Rain reaches the panel of a robotic mower, and the switches behind it must stay dry. One part is to form all six keys and the seal. Datum: midway between the two stop keys, on the circuit board's upper face; z up, sizes in mm.

- Panel: underside at z 7.5, top at z 10, with holes of 10.6 at (0, ±6.5), (58, ±10) and (74, ±10). Its underside has 7 mm recesses at (-5, ±21), which the seal must leave outside.
- Switches up to 6 tall stand on the board under each hole.
- The board has 3.2 holes at (44, ±11) for locating. It reaches from x -12 to 90, ±16.5 wide up to x 1, then ±28. Screw bosses, 6.4 across, stand at (6, ±23), (46, ±23) and (85, ±23).
- Fingers press four keys. A stop button's plungers push the pair at x 0 down by about 2.
- -10 to 60 °C; 20,000 a year.

Silicone stays soft in frost and heat, and a single pressing gives keys, skin and seal together.

The mat is a shallow tray turned upside down. Its rim stands on the board, and a bead on top rises 0.9 mm above the panel's underside. Screwing the board on squeezes the rim's free height of 8.4 mm to 7.5, about a tenth, so it seals against the panel all round. The outline is narrow at the tail, to stay on the board and inside the panel's recesses, and widens to ±19 mm further on, just clear of the screw bosses.

A skin 1.2 mm thick spans the switches and lets each key move on its own. The keys are 10 mm across, slightly tapered, and stand 1 mm proud of the panel so that a finger finds them. On the stop pair the soft rubber also takes up travel after the switch has moved.

The keys are moulded higher than they sit once the board is screwed on. The skin hangs on the rim and sinks with it by about 0.7 mm: its underside drops from 6.3 mm above the board to 5.6. With a flat underside a 6 mm switch would be pressed by 0.4 mm at rest and might stay on, and keys moulded 1 mm proud would end only 0.3 mm proud. So each key is moulded 0.7 mm taller, to z 11.7, and has a hollow 9 mm across and 0.7 mm deep in its underside, which brings the room over the board back to 6.3 mm.

Two stepped pegs enter the board's holes and keep keys and switches in line.

The model, in CadQuery:

```python
"""Key mat."""

import math
import cadquery as cq

THIN = 2.5
SMALL_CLEAR = 3.2
BOARD = 1.6
POD_Z = 190
KEY_Z = 178.4
KEYS, STOP_KEYS, KEY_D, KEY_TOP = [(56, 10), (72, 10)], [(-2, 6.5)], 10, 191
KEY_MAT, MAT_SQUEEZE, MAT_PEG = [(-13, 15.5, 3), (12, 15.5, 6), (20, 19, 6), (82, 19, 3)], 0.9, (42, 11)
KEY_SINK, KEY_HOLLOW = 0.7, 9  # how far skin and keys sink as the rim is squeezed; diameter of the hollow under each key


def both(half):
    """The whole outline from its left half."""
    return [(x, -y, *rest) for x, y, *rest in half] + [c for c in reversed(half) if c[1]]


def pairs(spots):
    """Each place on the right and on the left."""
    return [(x, side * y, *rest) for x, y, *rest in spots for side in (-1, 1)]


def slope(angle):
    return math.tan(math.radians(angle))


def outline(corners, grow=0, z=0):
    """Lines and arcs round the corners (anticlockwise), moved outward by grow."""
    points, turns = [cq.Vector(x, y, 0) for x, y, _ in corners], []
    for k, (point, (_, _, radius)) in enumerate(zip(points, corners)):
        come = (point - points[k - 1]).normalized()
        go = (points[(k + 1) % len(points)] - point).normalized()
        angle = math.atan2(come.cross(go).z, come.dot(go))
        out = cq.Vector(come.y + go.y, -come.x - go.x, 0).normalized()
        point = point + out * (grow / math.cos(angle / 2))
        radius += math.copysign(1, angle) * grow
        reach = radius * math.tan(abs(angle) / 2)
        middle = point - out * math.copysign(radius / math.cos(angle / 2) - radius, angle)
        turns.append((point - come * reach, middle, point + go * reach))
    last = turns[-1][2]
    wire = cq.Workplane("XY", origin=(0, 0, z)).moveTo(last.x, last.y)
    for start, middle, end in turns:
        wire = wire.lineTo(start.x, start.y).threePointArc((middle.x, middle.y), (end.x, end.y))
    return wire.close().val()


def block(corners, root, tip, grow=0, draft=1):
    """A drafted block: its outline holds at height root and narrows toward height tip."""
    wires = [outline(corners, grow, root), outline(corners, grow - abs(tip - root) * slope(draft), tip)]
    return cq.Workplane(obj=cq.Solid.makeLoft(wires, True))


def peg(x, y, d, root, tip, draft=0.5):
    """A round boss or core pin of diameter d at height root."""
    length = abs(tip - root)
    return cq.Workplane(obj=cq.Solid.makeCone(
        d / 2, d / 2 - length * slope(draft), length,
        cq.Vector(x, y, root), cq.Vector(0, 0, math.copysign(1, tip - root)),
    ))


def band(corners, outer, inner, root, tip, draft=1):
    """A wall along an outline, between two offsets; it thins toward its tip."""
    return block(corners, root, tip, outer, draft).cut(block(corners, root, tip, inner, -draft))


def make_key_mat():
    """Six soft keys over the keypad's switches; the board presses its bead against the panel, and the two stop keys take up the button's overtravel. The brief's datum lies at (-2, 0, 180) here."""
    ceiling, foot = POD_Z - THIN, KEY_Z + BOARD
    mat = block(both(KEY_MAT), foot, ceiling)
    mat = mat.union(band(both(KEY_MAT), -0.3, -1.9, ceiling, ceiling + MAT_SQUEEZE, 15))
    for x, y in pairs(KEYS + STOP_KEYS):
        mat = mat.union(peg(x, y, KEY_D, ceiling, KEY_TOP + KEY_SINK, 2))
    mat = mat.cut(block(both(KEY_MAT), foot, ceiling - 1.2, -1.8))
    # Hollows that keep the sunk keys off their switches
    for x, y in pairs(KEYS + STOP_KEYS):
        mat = mat.cut(peg(x, y, KEY_HOLLOW, ceiling - 1.2, ceiling - 1.2 + KEY_SINK))
    # Two pegs locate it in the board
    for x, y in pairs([MAT_PEG]):
        mat = mat.union(peg(x, y, 4.6, ceiling - 1.2, foot, 1))
        mat = mat.union(peg(x, y, SMALL_CLEAR - 0.1, foot, KEY_Z, 1))
    return mat


result = make_key_mat()
```
